This is the upper front wall of a robot's tall cabinet, 740 mm wide and 1,180 high. Datum is the middle of its lower edge, which meets the lower wall; right, seen from inside the cabinet, is positive. Side sheets and roof begin 35 mm behind its face, and the outer edges are rounded to 20 mm. A lift's face plate, 208 mm wide and centred at +128, travels in the wall's plane between heights 105 and 1,050. Hoses need an opening from −296 to −20, up to height 110. Cooling air leaves through a 220 x 440 mm filter mat centred at −182, height 670, and needs 5,000 mm² of openings too small for a finger. A 7.5 kg door hangs from the left edge at heights 380 and 970. Build 100 a year, for dusty sites.

At 100 a year a wall with this many openings is a job for the laser and the press brake. I use 1.5 mm DC01, which bends cleanly, welds to the neighbouring sheets and takes powder coat.

Both sides and the top turn back 35 mm round a 20 mm outside radius, bent in small steps. These lips stiffen the sheet, reach the side sheets and roof, and give the hinges a place. The door pulls on them with only about 33 N. Sheet can't fold round two edges at once, so the lips stop 20 mm short of the upper corners, where pressed corners are welded in.

The lift slot is 220 mm wide, 6 mm clear of the face plate on each side, with 45 mm spare below and 47 above. A 38 mm web remains between it and the hose opening. For air I cut 110 holes of 8 mm in 17 staggered rows, 5,530 mm² in all.

The part in FreeCAD (millimetres):

```python
"""Cabinet front, in the robot's coordinates: its outer face is x = -120, the cabinet's inside lies toward +x, and right is +y.

The datum, the middle of the lower edge, is at y = 0, z = 600, so a height above that edge is z - 600.
"""

import FreeCAD as App
import Part
from FreeCAD import Vector

SPLIT_X = -120
HALF = 370
DECK_Z = 330
TOP_Z = 1780
EDGE_R = 20
SKIN = 1.5
CABINET_LIP = 35
WALL_SEAM_Z = 600  # the brake bends 1,250 at most, so each end wall of the cabinet is two sheets, welded and ground flush
SLOT_Y, SLOT_W, SLOT_Z0, SLOT_Z1 = 128, 220, 660, 1697
VENT_Y, VENT_Z, VENT_D, VENT_ROWS, VENT_PITCH = -182, 1070, 8, 17, (30, 25)
PASS_WINDOW = (-296, -20, DECK_Z + 8, 710)


def block(x0, x1, y0, y1, z0, z1):
    return Part.makeBox(x1 - x0, y1 - y0, z1 - z0, Vector(x0, y0, z0))


def panel(x0, x1, u0, u1, v0, v1, radius):
    """A plate across x with rounded corners."""
    plate = block(x0, x1, u0, u1, v0, v1)
    corners = [e for e in plate.Edges if abs(e.CenterOfMass.x - (x0 + x1) / 2) < 0.001]
    return plate.makeFillet(radius, corners)


def round_sides(x0, x1, half, z0, z1, radius):
    """A block with its two upright edges at x0 rounded."""
    body = block(x0, x1, -half, half, z0, z1)
    edges = [e for e in body.Edges if abs(e.CenterOfMass.x - x0) < 0.001 and abs(e.CenterOfMass.y) > half - 0.001]
    return body.makeFillet(radius, edges)


def round_top(x0, x1, half, z0, z1, radius):
    """A block with its top edge at x0 rounded."""
    body = block(x0, x1, -half, half, z0, z1)
    edges = [e for e in body.Edges if abs(e.CenterOfMass.x - x0) < 0.001 and e.CenterOfMass.z > z1 - 0.001]
    return body.makeFillet(radius, edges)


def end_wall(x, lip, low, top):
    """An end wall at x with round edges at its sides and top, which reach lip toward +x."""
    r = EDGE_R - SKIN
    sides = round_sides(x, x + lip, HALF, low, top - EDGE_R, EDGE_R)
    sides = sides.cut(round_sides(x + SKIN, x + lip + 1, HALF - SKIN, low - 1, top, r))
    hood = round_top(x, x + lip, HALF - EDGE_R, low, top, EDGE_R)
    hood = hood.cut(round_top(x + SKIN, x + lip + 1, HALF, low - 1, top - SKIN, r))
    return sides.fuse(hood).removeSplitter()


def vent_holes():
    across, up = VENT_PITCH
    return [(VENT_Y + across * (k - (5 + row % 2) / 2), VENT_Z + up * row) for row in range(VENT_ROWS) for k in range(6 + row % 2)]


# the cutters stand 1 mm proud of both faces of the sheet
x0, x1 = SPLIT_X - 1, SPLIT_X + SKIN + 1

part = end_wall(SPLIT_X, CABINET_LIP, WALL_SEAM_Z, TOP_Z)
part = part.cut(panel(x0, x1, SLOT_Y - SLOT_W / 2, SLOT_Y + SLOT_W / 2, SLOT_Z0, SLOT_Z1, 2))
part = part.cut([Part.makeCylinder(VENT_D / 2, x1 - x0, Vector(x0, y, z), Vector(1, 0, 0)) for y, z in vent_holes()])
part = part.cut(panel(x0, x1, *PASS_WINDOW, 10))

result = part.removeSplitter()
Part.show(result)
```
